A battery plug looks out sideways between the two hub plates of an aircraft, and this part holds it. Let x = 0 be the plane where the plug's collar bears, with x outward, y sideways and z up from the lower plate. The upper plate is at z = 42 mm, and both plates end at x = 12. The plug's body, 11 mm wide and 22.5 mm high, points outward with its centre at z = 21. Its two ears lie on the inner side with screw holes 32 mm apart, one above the other, for 2.9 × 9.5 tapping screws through 2.5 mm of collar. Crews push on the plug with up to 150 N, inward. An arm clamp leaves 12 mm to one side of the plug's centre. The lower plate is 3 mm thick and can be drilled to suit, but nothing may stand out more than 3 mm beneath it. 800 a year.

At 800 a year a block with holes in two directions isn't worth a mould with slides, so it is printed in PA12 powder.

The post is 12 mm deep, 20 mm wide and 41.7 mm high. The 0.3 mm left at the top keeps it from propping the plates apart. The plug passes through an opening with 0.2 mm of play all round, and its ears are screwed to the inner face. A push of 150 N pulls each ear screw with 75 N.

The same push tips the post: 150 × 21 = 3,150 N mm. Two tapping screws from below, 7 mm from the tipping edge, take 3,150 / 14 = 225 N each, with 6.5 mm of thread in the nylon. Their heads stand 2.4 mm under the plate. At the foot of the opening the two columns, each 4.3 mm wide, carry the upper ear screw's pull: 75 × 27.5 / 206 mm³ = 10 MPa.

A tab, 6 × 3 mm and 2.5 mm long, drops into a slot in the plate and sets place and direction before the screws go in.

The part in build123d (millimetres):

```python
"""Plug post. Holds a side battery plug (XT90E-M) upright, its ears screwed to the inner face at x = 0. A tab places it on the bottom plate, and two screws hold it from below"""

from build123d import *

SHEET = 3
GAP = 42  # between the two plates
HUB_FLAT = 117
PLUG_SIZE = (11, 22.5)
PLUG_SCREWS = 32
TAIL_FIT = 0.4
TAIL_H = GAP - 0.3  # the post's height, short of the gap so that it doesn't prop the plates apart
PLUG_PILOT = 2.3  # for the 2.9 tapping screws
SIDE_R = 105
PLUG_POST_W, PLUG_POST_SCREW_X, PLUG_POST_PITCH, PLUG_POST_PILOT_L = 20, 7, 12, 8
PLUG_POST_TAB, PLUG_POST_TAB_X = (6, 3), 4
UP = (Align.CENTER, Align.CENTER, Align.MIN)

deep, inner_face = HUB_FLAT - SIDE_R, Plane.YZ.shift_origin((0, 0, GAP / 2))
with BuildPart() as post:
    with BuildSketch():
        RectangleRounded(deep, PLUG_POST_W, 2, align=(Align.MIN, Align.CENTER))
    extrude(amount=TAIL_H)
    with BuildSketch():
        with Locations((PLUG_POST_TAB_X, 0)):
            SlotOverall(*PLUG_POST_TAB)
    extrude(amount=0.5 - SHEET)
    chamfer(post.edges().group_by(Axis.Z)[0], 0.5)
    with BuildSketch(inner_face):
        RectangleRounded(PLUG_SIZE[0] + TAIL_FIT, PLUG_SIZE[1] + TAIL_FIT, 2)
    extrude(amount=deep, mode=Mode.SUBTRACT)
    chamfer(post.faces().sort_by(Axis.X)[0].inner_wires()[0].edges(), 0.5)
    with BuildSketch(inner_face):
        with GridLocations(0, PLUG_SCREWS, 1, 2):
            Circle(PLUG_PILOT / 2)
    extrude(amount=deep, mode=Mode.SUBTRACT)
    with Locations((PLUG_POST_SCREW_X, 0, 0)), GridLocations(0, PLUG_POST_PITCH, 1, 2):
        Cylinder(PLUG_PILOT / 2, PLUG_POST_PILOT_L, align=UP, mode=Mode.SUBTRACT)

result = post.part
```
